Two of the four rotors on a 13 g toy quadcopter turn anticlockwise, seen from above, and each needs this propeller to lift 3.3 g in hover; 400,000 are wanted a year. Above the motor's top face, the datum, a plain 0.8 mm shaft, its end chamfered by 0.1 mm, rises 4.2 mm inside a fixed collar that is 0.9 mm high with a 4.4 mm mouth, and the neighbouring rotors, of the same diameter, have their axes 31.8 mm away. The motor gives 0.17 mN m at 51,000 rpm and reaches 55,500 rpm on a full charge. Owners push the propeller on by hand with up to 30 N, must tell it from the clockwise one, which fits the same shaft, and will fly it into walls.

At 30 mm across, the discs clear each other by 1.8 mm. Nylon bends in a crash where a stiffer plastic would snap, and moulding gives the twisted blades in one shot.

The blades are widest, 4.15 mm, at 8 mm radius, and their angle falls from 20° at the root to 8° at the tip, because the tip moves faster. I estimate 4.3 g of lift for 0.14 mN m at 47,000 rpm, still to be tested.

Three ribs in the 0.86 mm bore reach in to 0.7 mm and crush on the shaft, so it holds without a screw. The bore's floor meets the shaft's end and keeps the hub 0.4 mm off the motor. That floor is solid and 0.7 mm thick, because with a 0.5 mm eye through it a full 30 N would make the eye's rim yield. Inside the shaft's chamfer only a ring from 0.5 to 0.6 mm across would bear, at about 350 MPa, where even dry nylon yields near 80. On the solid floor the shaft's 0.6 mm flat starts at 106 MPa, so the chamfer may bed in by 0.1 mm, but then the whole 0.8 mm end bears at 60 MPa on nylon that is hemmed in all round, and the hub stays 0.3 mm off the motor. The 2.7 mm stem clears the collar's mouth by 0.85 mm all round. Two raised dots under each blade mark the anticlockwise hand and keep the pair balanced.

CAD program (build123d, mm):

```python
"""Propeller CCW. The shaft's axis is z, and the motor's top face, the datum, lies at z = 15.1."""

import functools
import math
from build123d import *

DOTS = {-1: 1, 1: 2}
DOT_D, DOT_H, DOT_PITCH = 0.8, 0.2, 1.2
BLADE_DOT_AT = 3.6
MOTOR_L = 12
MOTOR_Z = 3.1
SHAFT_OUT = 4.2
PROP_D = 30
PROP_Z, BLADE_Z, HEIGHT = 15.5, 18.25, 20
HUB_D, STEM_D, CROWN_D, BAND_H = 3.05, 2.7, 1.2, 1.7
PROP_BORE, PROP_RIB_D, PROP_RIBS = 0.86, 0.7, 3  # the shaft crushes the ribs
PROP_STOP_Z = MOTOR_Z + MOTOR_L + SHAFT_OUT  # the bore's floor keeps the hub off the motor; it is solid, to bear the push
EDGE_T = 0.25
BLADE = [  # radius, width seen from above, blade angle, thickness; as thin as nylon fills
    (0.6, 2.1, 20, 0.7), (2, 2.55, 20, 0.7), (3.6, 3.2, 18, 0.65), (5.6, 3.8, 14.5, 0.62), (8, 4.15, 11.5, 0.6), (10.4, 4.05, 9.5, 0.6),
    (12.3, 3.5, 8.5, 0.6), (13.6, 2.65, 8, 0.6), (14.4, 1.75, 8, 0.55), (14.85, 0.85, 8, 0.4), (PROP_D / 2, 0.25, 8, 0.28)]
UP = (Align.CENTER, Align.CENTER, Align.MIN)
DOWN = (Align.CENTER, Align.CENTER, Align.MAX)


def crush_ribs(tip_d, count, depth):
    """Vee ribs that point into a bore."""
    with BuildSketch() as ribs:
        with PolarLocations(tip_d / 2, count):
            Polygon((0, 0), (depth, -depth), (depth, depth), align=None)
    return ribs.sketch


def blade_section(r, width, angle, thick):
    """A cambered section with a blunt land at each edge; the leading edge is at +y."""
    spots = [-1, -0.8, -0.45, 0, 0.45, 0.8, 1]
    mean = lambda u: BLADE_Z + u * width / 2 * math.tan(math.radians(angle)) + 0.03 * width * (1 - u * u)
    half = lambda u: (EDGE_T + (thick - EDGE_T) * (1 - u**4) * (1 + 0.15 * u)) / 2
    back, face = ([Vector(r, u * width / 2, mean(u) + side * half(u)) for u in spots] for side in (1, -1))
    return Face(Wire([Edge.make_spline(back, parameters=spots), Edge.make_line(back[-1], face[-1]), Edge.make_spline(face[::-1], parameters=spots), Edge.make_line(face[0], back[0])]))


@functools.cache
def rotor():
    """Hub and blades, for turning anticlockwise."""
    low, high = BLADE_Z - BAND_H / 2, BLADE_Z + BAND_H / 2
    with BuildPart() as part:
        with BuildSketch(Plane.XZ):
            with BuildLine():
                Polyline((CROWN_D / 2, HEIGHT), (0, HEIGHT), (0, PROP_Z), (STEM_D / 2 - 0.05, PROP_Z), (STEM_D / 2, low - 0.2), (HUB_D / 2, low), (HUB_D / 2, high))
                RadiusArc((HUB_D / 2, high), (CROWN_D / 2, HEIGHT), -1.6)
            make_face()
        revolve(axis=Axis.Z)
        blade = loft([blade_section(*row) for row in BLADE], mode=Mode.PRIVATE)
        with PolarLocations(0, 2):
            add(blade)
        with BuildSketch(Plane.XY.offset(PROP_Z)):
            Circle(PROP_BORE / 2)
            add(crush_ribs(PROP_RIB_D, PROP_RIBS, 0.15), mode=Mode.SUBTRACT)
        extrude(amount=PROP_STOP_Z - PROP_Z, mode=Mode.SUBTRACT)
        with Locations((0, 0, PROP_Z)):
            Cone(PROP_BORE / 2 + 0.15, PROP_RIB_D / 2 - 0.05, 0.5, align=UP, mode=Mode.SUBTRACT)
    return part.part


def blade_dots(sense):
    """Under the root of both blades, so that they balance."""
    with BuildPart() as part:
        with PolarLocations(0, 2):
            with Locations(*[(BLADE_DOT_AT + k * DOT_PITCH, 0, BLADE_Z) for k in range(DOTS[sense])]):
                Cone(DOT_D / 2 - 0.2, DOT_D / 2, 2 * DOT_H, align=DOWN)
    return part.part


@functools.cache
def make_propeller_ccw():
    with BuildPart() as part:
        add(rotor())
        add(blade_dots(1))
    return part.part


result = make_propeller_ccw()
```
